Design the cross member that carries the deck under a robot's 20 kg battery; each robot has two, so 120 are needed a year. It is welded between two side members, 40 mm high, whose inner faces are 700 mm apart, and lies flush with them above and below. From its middle, the deck is bolted down at ±205 mm into round threaded bosses, 18 mm across and 40 mm long. Cable hoops hang from its underside at ±145 mm. One of the two also carries the hinges of both wheel arms, in saddles with jaws 40.5 mm apart at 94.5 and 285.5 mm on each side; allow for 680 N from each arm on its two saddles. The robot works in damp air.

Both places get the same piece, sized for the one with the hinges. Steel tube of 40 × 40 × 2 fits the saddles' jaws and lies flush with the side members. It is sawn to 700 mm and welded in.

A 2 mm wall is too thin to hold an M10 thread, and a bolt through a hollow tube would squeeze it. So an 18 mm hole passes through the upper and lower walls at ±205 mm, and the boss is welded into both. The deck is then clamped on solid steel.

Without a vent, the tube is airtight once its ends and bosses are welded all round, so heated air blows through the last weld and leaves a pinhole that draws in damp. A 6 mm hole is therefore drilled through its lower wall, 30 mm from one end, before it is welded in; it lets out the air, and later any water. There it is clear of the saddles and hoops, and it takes far less from the section than a boss's holes do.

The bosses' holes are the weakest sections, but the moment is greatest between the inner saddles, so both are checked. With 680 N from each arm, all of it on the inner saddles, the moment at the holes is at most 680 × 145 = 99 N m. Counting the hole as empty, the modulus is about 2,240 mm³ and the stress 44 MPa. Between the inner saddles the moment is at most 680 × 255.5 = 174 N m; the full tube has about 3,540 mm³ there, and the stress is 49 MPa. That is the highest in the tube, and about a fifth of the 235 MPa at which mild steel S235 yields. The battery's weight acts the other way.

The part in CadQuery (millimetres):

```python
"""Battery tube. It lies along z, with its middle at the origin and its upper wall at +x."""

import cadquery as cq

SIDES = (1, -1)
TUBE = 40
TUBE_WALL = 2
TUBE_R = 3
SIDE_TUBE_X = 370
CROSS_TUBE_L = 2 * SIDE_TUBE_X - TUBE
DECK_BOLT_X = 205
BOSS_D = 18
VENT_D = 6
VENT_INSET = 30  # from one end

length = CROSS_TUBE_L
bosses = [s * DECK_BOLT_X for s in SIDES]

bore = (
    cq.Workplane("XY")
    .box(TUBE - 2 * TUBE_WALL, TUBE - 2 * TUBE_WALL, length)
    .edges("|Z")
    .fillet(TUBE_R - TUBE_WALL)
)
tube = cq.Workplane("XY").box(TUBE, TUBE, length).edges("|Z").fillet(TUBE_R).cut(bore)

boss_holes = (
    cq.Workplane("YZ")
    .pushPoints([(0, z) for z in bosses])
    .circle(BOSS_D / 2)
    .extrude(TUBE, both=True)
)
tube = tube.cut(boss_holes)

# vents and drains the tube through its lower wall
vent = (
    cq.Workplane("YZ", origin=(-TUBE / 2, 0, length / 2 - VENT_INSET))
    .circle(VENT_D / 2)
    .extrude(2 * TUBE_WALL)
)
tube = tube.cut(vent)

result = tube
```
